Spray tank for a crop drone. It hangs between four legs and carries the battery. Heights are from the ground, x is across, y runs to the rear.
- At least 16 L usable, and it must fill completely.
- Four brackets support it from below at height 245, with M6 screws at (±153, ±70).
- Legs: 20 mm tubes at y = ±70, leaning inward 20°, with their axes at x = ±272 at height 18.
- Battery tray: y -129 to 150, underside at 287 on 3 mm spacers; M4 screws at (±62, -120) and (±93, 140). Battery: 5.8 kg.
- Filler neck: 110 mm welding flange, ahead of the tray.
- Outlet neck: 36 mm flange underneath, near the middle.
- Pump plate below: top at 135 on 3 mm spacers; M4 screws at (±30, -95) and (±30, 85), into the tank's underside at height 138.
- Manoeuvres double the weights. Pesticides, sun.
- 1,000 a year.

A hollow body of this size at 1,000 a year suits rotational moulding; a blow mould would be slow to pay back. HDPE resists the chemicals and lets the necks be welded on. It must be a UV-stabilised grade, as plain HDPE turns brittle in the sun. The wall is 3 mm.

The tank is 336 mm wide, 521 mm long and 166 mm high. Its upper part overhangs the lower one, and the ledges rest on the brackets at 245 mm, so the weight presses on them and the screws only locate. The sides slope inward above, clear of the leaning legs.

The roof under the battery lies at 284 mm. A flat 3 mm skin would sag there, so three grooves 12 mm deep stiffen it and lead the load to the side walls. Inside, those grooves would trap air. Each is broken by a 20 mm gap in the middle, and the nose with the 88 mm filler hole rises to 304 mm, the highest point, so the air escapes there.

The mould could hold metal inserts, but all twelve would have to be fixed in it and released again at every cycle. Plain pins form blind pockets instead, and threaded inserts are melted in afterwards.

The model, in CadQuery:

```python
"""Tank."""

import math
import cadquery as cq

LEG_Y = 70
TANK_R, TANK_WALL = 10, 3
TANK_UPPER = [(158, -165, 255), (158, 160, 255), (124, 221, 255), (128, -262, 255), (158, -165, 264), (158, 160, 264), (124, 221, 264),
              (119, -280, 264), (119, -280, 270), (62, -280, 294), (62, 221, 294), (140, -150, 280), (140, 160, 280)]
TANK_LOWER = [(122, -180, 259), (122, 185, 259), (104, 215, 259), (104, -256, 259), (119, -125, 153), (119, 175, 153), (101, 208, 153),
              (101, -146, 153), (40, -112, 148), (40, 130, 148)]
TANK_TOP = 304
SADDLE_Z = 284
SADDLE_Y = -132
LEDGE_Z = 245
TANK_BOTTOM = 138
TANK_SCREW_X, LEDGE_INSERT, PLATE_INSERT = 153, (6, 8, 12.7), (4, 5.6, 8.1)  # thread, hole, length; heat-set into pockets that pins in the mould leave
RIB_YS, RIB_TOP_W, RIB_FOOT_W, RIB_DEPTH = (-80, 110, 170), 30, 16, 12  # ribs lead the battery's weight to the side walls
RIB_L, AIRWAY_W = 180, 20  # a gap in the middle of each rib lets the air behind it out to the filler
FILLER_Y = -224
FILLER_BORE = 88
OUTLET_Y = 10
OUTLET_BORE = 18
TRAY_SCREWS = [(s * x, y) for s in (-1, 1) for x, y in ((62, -120), (93, 140))]
PUMP_PLATE_SCREWS = [(x, y) for x in (-30, 30) for y in (-95, 85)]
UP, DOWN = (0, 0, 1), (0, 0, -1)


def slope(length, angle):
    return length * math.tan(math.radians(angle))


def both_sides(points):
    return [*points, *((-p[0], *p[1:]) for p in reversed(points))]


TANK_SCREWS = [(sx * TANK_SCREW_X, sy * LEG_Y) for sx in (1, -1) for sy in (-sx, sx)]
INSERTS = [*(((x, y, LEDGE_Z), UP, LEDGE_INSERT) for x, y in TANK_SCREWS), *(((x, y, SADDLE_Z), DOWN, PLATE_INSERT) for x, y in TRAY_SCREWS),
           *(((x, y, TANK_BOTTOM), UP, PLATE_INSERT) for x, y in PUMP_PLATE_SCREWS)]


def convex_polyhedron(corners):
    """The convex hull of the corners, one face for each plane that has all corners on one side."""
    points = [cq.Vector(*p) for p in corners]
    sides = {}
    for i, a in enumerate(points):
        for j, b in enumerate(points[:i]):
            for c in points[:j]:
                normal = (b - a).cross(c - a)
                heights = [(p - a).dot(normal) for p in points]
                if normal.Length > 0 and (max(heights) == 0 or min(heights) == 0):
                    sides[tuple(k for k, h in enumerate(heights) if h == 0)] = normal.normalized()
    faces = []
    for rim, normal in sides.items():
        ring = [points[k] for k in rim]
        center = sum(ring, cq.Vector(0, 0, 0)) * (1 / len(ring))
        u = ring[0] - center
        v = normal.cross(u)
        ring.sort(key=lambda p: math.atan2((p - center).dot(v), (p - center).dot(u)))
        faces.append(cq.Face.makeFromWires(cq.Wire.makePolygon(ring, close=True)))
    return cq.Solid.makeSolid(cq.Shell.makeShell(faces))


def pillow(corners, radius):
    hollow = convex_polyhedron(both_sides(corners)).shell([], radius)
    skin = max(hollow.Shells(), key=lambda s: s.Area())
    return cq.Workplane(obj=cq.Solid.makeSolid(skin))


def tank_saddle(wall):
    """The room over the roof that carries the battery, with the grooves of its ribs."""
    flank = math.degrees(math.atan((RIB_TOP_W - RIB_FOOT_W) / 2 / RIB_DEPTH))
    floor = SADDLE_Z - wall
    profile = (
        cq.Workplane("YZ")
        .polyline([(SADDLE_Y - 4, SADDLE_Z), (300, SADDLE_Z), (300, SADDLE_Z + 60), (SADDLE_Y - 44, SADDLE_Z + 60)])
        .close()
    )
    if wall:
        profile = profile.offset2D(wall, "intersection")
    room = profile.extrude(RIB_L + AIRWAY_W, both=True).edges("|X").fillet(6 + wall)

    rib_w = RIB_TOP_W + 2 * slope(wall, 45 - flank / 2)
    ribs = (
        cq.Workplane("XY", origin=(0, 0, floor))
        .pushPoints([(s * (RIB_L + AIRWAY_W) / 2, y) for s in (-1, 1) for y in RIB_YS])
        .slot2D(RIB_L - RIB_TOP_W + rib_w, rib_w)
        .extrude(-RIB_DEPTH, taper=flank)
    )
    rib_rims = cq.selectors.BoxSelector((-195, SADDLE_Y + 10, floor - 0.1), (195, 200, floor + 0.1))
    return room.union(ribs).edges(rib_rims).fillet(6 - wall).edges("<Z").fillet(6 + wall)


def tank_body(wall=0):
    lower = pillow(TANK_LOWER, TANK_R - wall)
    body = pillow(TANK_UPPER, TANK_R - wall).cut(tank_saddle(wall)).union(lower)
    if wall:

        def on_seam(edge):
            """Whether the edge is where the lower half meets the ledge."""
            middle = edge.positionAt(0.5)
            return abs(middle.z - LEDGE_Z - wall) < 0.1 and lower.val().distance(cq.Vertex.makeVertex(*middle.toTuple())) < 0.01

        body = body.edges().filter(on_seam).fillet(wall)
    for at, way, (_, d, length) in INSERTS:
        pocket = cq.Workplane(cq.Plane(origin=at, xDir=(1, 0, 0), normal=way)).circle(d / 2 + wall).extrude(length + 1 + wall)
        if wall:
            pocket = pocket.faces(">Z" if way == UP else "<Z").edges().fillet(wall)
        body = body.cut(pocket)
    return body


filler = cq.Workplane("XY", origin=(0, FILLER_Y, TANK_TOP)).circle(FILLER_BORE / 2).extrude(6, both=True)
outlet = cq.Workplane("XY", origin=(0, OUTLET_Y, TANK_BOTTOM)).circle(OUTLET_BORE / 2).extrude(6, both=True)

tank = tank_body().cut(tank_body(TANK_WALL)).cut(filler).cut(outlet)

result = tank
```
